We need the door for a wash-down control box, covering its full front of 300 x 400. Datum: centre of the outer face, x to the right seen from the front, depth measured inwards.

The box's sealing lip, a narrow edge, stands at depth 4.6 and must press 1.9 into foam 5 thick and 15 wide. Its front rim is at depth 20.6. Hinge leaves are welded inside at the right, with their axis at x = 144 and depth 11.5; they must be held on more than one face. An M22 latch with flats of 19.9 sits at x = -100, mid-height, and pulls with about 65 N. Two 22 mm buttons and two 10 mm lamps go below it.

A 50 N knock may hit the free edge when the door is open.

A flat sheet would bow between one latch and two hinges, so the door is a shallow pan. All four edges are folded back 15 and the corners welded, which also gives the hinge leaves a closed corner to sit in. The edges hide the hinge axis and stop 5.6 short of the rim, so that wash water can get out.

The sheet is 1.52 in 304, laser cut with every hole and folded on the brake. That thickness puts the inner face 3.1 from the lip, and 5 thick foam is then squeezed by 1.9. Reliefs of 0.8 at the corners let the bends meet and are filled by the weld.

The latch hole is 22.5 with flats of 20.1, which stop the housing turning with the key. Button holes are 22.5 and lamp holes 10, in two rows at 100 and 50 below the middle, 100 apart.

The model, in FreeCAD:

```python
"""Door. Shallow pan with welded corners; its outer face is y = 0."""

import FreeCAD as App
import Part
from FreeCAD import Vector

SHEET = 1.52
BEND = 2 * SHEET  # outside radius
SEAM_GAP = 0.2  # at the corners, closed by the weld
WIDTH = 300
HEIGHT = 400
DOOR_EDGE, DOOR_RELIEF = 15, 0.8  # the corner reliefs are drawn without the weld that fills them
CONTROL_PITCH = 100
BUTTON_HOLE, BUTTON_Z = 22.5, -100  # for 22 mm devices, IEC 60947-5-1
LAMP_HOLE, LAMP_Z = 10, -50
LATCH_X = -100
LATCH_HOLE, LATCH_HOLE_FLATS = 22.5, 20.1  # the trade's standard cut-out


def folded(width, length):
    """Sheet with both edges folded up to DOOR_EDGE, centred along z."""
    x = width / 2
    half = [(x - SHEET, SHEET), (x - SHEET, DOOR_EDGE), (x, DOOR_EDGE), (x, 0)]
    points = [Vector(px, py, -length / 2) for px, py in symmetric(half)]
    channel = Part.Face(Part.makePolygon(points + points[:1])).extrude(Vector(0, 0, length))
    along = [e for e in channel.Edges if e.BoundBox.ZLength > length / 2]
    outside = [e for e in along if abs(e.CenterOfMass.y) < 0.01]
    channel = channel.makeFillet(BEND, outside)
    inside = [
        e for e in channel.Edges
        if e.BoundBox.ZLength > length / 2
        and abs(e.CenterOfMass.y - SHEET) < 0.01
        and abs(abs(e.CenterOfMass.x) - (x - SHEET)) < 0.01
    ]
    return channel.makeFillet(BEND - SHEET, inside)


def symmetric(half):
    """The points of a right half, followed by those of the left."""
    return [*half, *[(-x, y) for x, y in reversed(half)]]


def flatted(diameter, flats):
    """A round cutter with four flats, through the sheet."""
    cylinder = Part.makeCylinder(diameter / 2, SHEET, Vector(0, 0, 0), Vector(0, 1, 0))
    return cylinder.common(Part.makeBox(flats, SHEET, flats, Vector(-flats / 2, 0, -flats / 2)))


def door_holes():
    holes = []
    for z, diameter in ((BUTTON_Z, BUTTON_HOLE), (LAMP_Z, LAMP_HOLE)):
        for x in (-CONTROL_PITCH / 2, CONTROL_PITCH / 2):
            holes.append(Part.makeCylinder(diameter / 2, SHEET, Vector(x, 0, z), Vector(0, 1, 0)))
    holes.append(flatted(LATCH_HOLE, LATCH_HOLE_FLATS).translated(Vector(LATCH_X, 0, 0)))
    return holes


door = folded(HEIGHT, WIDTH).rotated(Vector(0, 0, 0), Vector(0, 1, 0), 90)
room = HEIGHT - 2 * BEND
for x in (-WIDTH / 2, WIDTH / 2):  # room for the side bends
    door = door.cut(Part.makeBox(2 * BEND, 2 * BEND, room, Vector(x - BEND, -BEND, -room / 2)))

sides = [folded(WIDTH, HEIGHT - 2 * (BEND + DOOR_RELIEF))]
run = HEIGHT - 2 * (SHEET + SEAM_GAP)
for x in (-WIDTH / 2, WIDTH / 2 - SHEET):  # the sides run on past the corner reliefs
    sides.append(
        Part.makeBox(
            SHEET, DOOR_EDGE - BEND - DOOR_RELIEF, run, Vector(x, BEND + DOOR_RELIEF, -run / 2)
        )
    )
door = door.multiFuse(sides).removeSplitter()
door = door.cut(door_holes())

result = door
Part.show(result)
```
